- Turns the fore-and-aft push of a helicopter's rudder servo into a sideways push that sets tail-rotor pitch.
- It swings flat under the tail rotor's bearing case on a bronze bush, 6.95 mm outside and 6.4 mm long up to its flange. The bush's axis is the datum.
- Two rods join it through ball joints, each held by an M4 screw. The balls sit 30 mm from the datum, at 90° to each other, on the same face.
- Travel in equals travel out: about 5 mm each way.
- Rod force: 167 N in duty, 417 N at the servo's peak.
- Play shows directly as wander of the tail.
- Outdoors, with vibration. 200 a year.

Equal travel at a right angle gives an L with two equal arms. I mill it from 7075 plate, because a light lever with threads in thin metal wants a strong alloy.

Thickness follows from the bush: 6 mm leaves 0.4 mm in all under the bush's flange, so the lever turns freely when the screw is tight. The bore is 7 mm, for 0.05 mm of play.

The arms are 14 mm wide. Even if only one arm's width is counted at the pivot hole, 417 N × 30 mm = 12.5 N m acts on 172 mm³: 73 MPa, far below what 7075 bears. The inner corner has a 6 mm radius, which avoids a notch and suits the cutter.

Each arm's end has an M4 thread right through, so the ball's screw engages over all 6 mm and needs no nut.

CAD program (FreeCAD, mm):

```python
"""Bell crank."""

import math
import FreeCAD as App
import Part
from FreeCAD import Vector

LEVER_T = 6
BUSH_D = 7
CRANK_ARM = 30


def rounded(points, radii):
    """Closed wire through the points, with an arc of the given radius at each corner."""
    stops, edges = [], []
    for k, (p, r) in enumerate(zip(points, radii)):
        a = (points[k - 1] - p).normalize()
        b = (points[(k + 1) % len(points)] - p).normalize()
        half = math.acos(a.dot(b)) / 2
        stops.append((p + a * (r / math.tan(half)), p + (a + b).normalize() * (r / math.sin(half) - r), p + b * (r / math.tan(half))))
    for k, stop in enumerate(stops):
        edges.append(Part.Arc(*stop).toShape())
        following = stops[(k + 1) % len(stops)][0]
        edges.append(Part.LineSegment(stop[-1], following).toShape())
    return Part.Wire(edges)


def outline(*corners):
    """A polygon of corners (u, v, radius)."""
    return Part.Face(rounded([Vector(c[0], c[1], 0) for c in corners], [c[2] for c in corners]))


def drill(shape, d, depth, *centres):
    """Holes upward from z = 0."""
    return shape.cut([Part.makeCylinder(d / 2, depth, Vector(x, y, 0)) for x, y in centres])


crank = outline((-7, -7, 6), (CRANK_ARM + 6, -7, 6), (CRANK_ARM + 6, 7, 6), (7, 7, 6), (7, CRANK_ARM + 6, 6), (-7, CRANK_ARM + 6, 6)).extrude(Vector(0, 0, LEVER_T))
crank = drill(crank, BUSH_D, LEVER_T, (0, 0))
crank = drill(crank, 4, LEVER_T, (CRANK_ARM, 0), (0, CRANK_ARM))

result = crank
Part.show(result)
```
